A thruster stands off a wall of buoyancy foam on a post of 80 by 116 mm, and this plate spreads its load over the foam. Measure from the post's centre, with y along the thrust. Four M10 screws at (±26, ±24) pass from the foam side through plate and post into the motor. Four M16 screws enter threaded inserts of 25 by 60 mm, bonded into the foam at (±30, −215) and (±148, 150); bonding leaves them up to a millimetre out of place. The thrust is 5 kN either way, 233 mm from the foam's face. At y = 220 the propeller's duct begins and needs the space. In two of every three places the foam also rises beside the plate: behind y = −124 the wall is flat only to 55 mm from the middle on one side, then curves up with a radius of 48. An M10 earth screw goes in at (0, −170). The plate lives in sea water, and 36 are needed a year.

The foam is the weak partner, so I look at the inserts first. The thrust tilts the plate with 5 × 0.233 = 1.17 kN m. Over the 365 mm between the two pairs that is 3.2 kN, or 1.6 on each insert. That holds for a rigid plate. This one bends, and at worst it presses on the foam only at the post's edge. The front pair then has 150 + 58 = 208 mm to pull over: 5.6 kN, or 2.8 on each insert. On a bond of 25 by 60 mm that is 0.6 N/mm², and syntactic foam bears several.

The plate has to be strong enough to carry this. The rear pair has 215 + 58 = 273 mm to pull over, so it pulls with 4.3 kN at worst, and at the post's rear edge it bends the plate with 4.3 × 0.157 = 0.67 kN m. The section there is about 157 wide, and in 25 mm of 6061 that makes 41 N/mm², far below the 240 at which it yields.

The outline is a belt round the four insert holes, 25 mm from each centre, with a hollow between the front two. It ends at y = 175, well short of the duct. With straight flanks from the rear pair to the front, the tail would reach 86 mm from the middle at y = −124, and run about 10 mm into the foam where that curves up. So both flanks keep to 55 mm from the middle as far as y = −115, and only then swing out, each round a hollow of 30 mm radius. As both sides are alike, one plate fits every place. The rear pair bends that tail with 4.3 × 0.1 = 0.43 kN m, or 38 N/mm², which it bears.

The post's screws are sunk 11 mm, so their 10 mm heads stay below the face and the plate lies flat on the foam. Holes of 19 for the M16 screws give 1.5 mm of room each way. It is routed from plate, drilled in a jig and painted, but left bare under the earth screw's washer on the post's side.

CAD program (build123d, mm):

```python
"""Thruster plate, drawn foam side up, with the post's centre at (0, -75). Its bolts stand 365 apart along the thrust: 5 kN at the shaft pulls at most 2.8 kN on an insert, 0.6 N/mm2 on its bond."""

import math
from build123d import *

CAN_LENGTH = 150
PYLON_Z = -CAN_LENGTH / 2
PYLON_EARS = (-148, 148)
PYLON_FOOT = 25
PYLON_SCREWS = [(y, z) for y in (-26, 26) for z in (-24, 24)]
MOUNT_BOLTS = [(-30, -290), (30, -290), *[(y, 75) for y in PYLON_EARS[::-1]]]
MOUNT_EARTH = (0, -245)
MOUNT_SUNK = 11
CLEAR = {3: 3.4, 4: 4.5, 5: 5.5, 6: 6.6, 8: 9, 10: 11, 12: 13.5, 16: 17.5}
CUT = Mode.SUBTRACT


def lobes(*circles):
    """The face inside a belt that runs anticlockwise round circles (x, y, r); a negative r is a hollow."""
    normals = [math.atan2(b[1] - a[1], b[0] - a[0]) - math.acos((a[2] - b[2]) / math.dist(a[:2], b[:2])) for a, b in zip(circles, circles[1:] + circles[:1])]
    runs = []
    for k, (x, y, r) in enumerate(circles):
        sweep = (normals[k] - normals[k - 1]) % math.copysign(math.tau, r)
        runs.append([Vector(x + r * math.cos(normals[k - 1] + sweep * t), y + r * math.sin(normals[k - 1] + sweep * t)) for t in (0, 0.5, 1)])
    return closed(runs)


def closed(runs):
    """Corners and three-point arcs, joined by straight lines."""
    edges = []
    for run, after in zip(runs, runs[1:] + runs[:1]):
        if len(run) == 3:
            edges.append(Edge.make_three_point_arc(*run))
        if (run[-1] - after[0]).length > 1e-6:
            edges.append(Edge.make_line(run[-1], after[0]))
    face = Face(Wire(edges))
    return face if face.normal_at().Z > 0 else -face


def shifted(spots, by):
    return [(x + by[0], y + by[1]) for x, y in spots]


def pad(faces, start, end, plane=Plane.XY, mode=Mode.ADD):
    """Extrudes a sketch, or several, from start to end along the plane's normal."""
    extrude([plane.offset(start) * f for f in (faces if isinstance(faces, list) else [faces])], amount=end - start, dir=plane.z_dir, mode=mode)


def boss(d, start, end, spots=((0, 0),), plane=Plane.XY, mode=Mode.ADD):
    with Locations(plane.offset((start + end) / 2)), Locations(*spots):
        Cylinder(d / 2, abs(end - start), mode=mode)


def holes(d, start, end, spots=((0, 0),), plane=Plane.XY):
    boss(d, start, end, spots, plane, CUT)


ears, screws = [(*spot, 25) for spot in MOUNT_BOLTS], shifted(PYLON_SCREWS, (0, PYLON_Z))
with BuildPart() as plate:
    # The hollows at the flanks keep the tail within 55 of the middle, where the foam is flat
    pad(lobes(*ears[:2], (85, -190, -30), ears[2], (0, 110, -70), ears[3], (-85, -190, -30)), 0, PYLON_FOOT)
    holes(20, PYLON_FOOT - MOUNT_SUNK, PYLON_FOOT, screws)
    holes(CLEAR[10], 0, PYLON_FOOT, screws)
    holes(19, 0, PYLON_FOOT, MOUNT_BOLTS)  # with 1.5 of room each way for inserts that are bonded out of place
    holes(10, 0, PYLON_FOOT, [MOUNT_EARTH])

result = plate.part
```
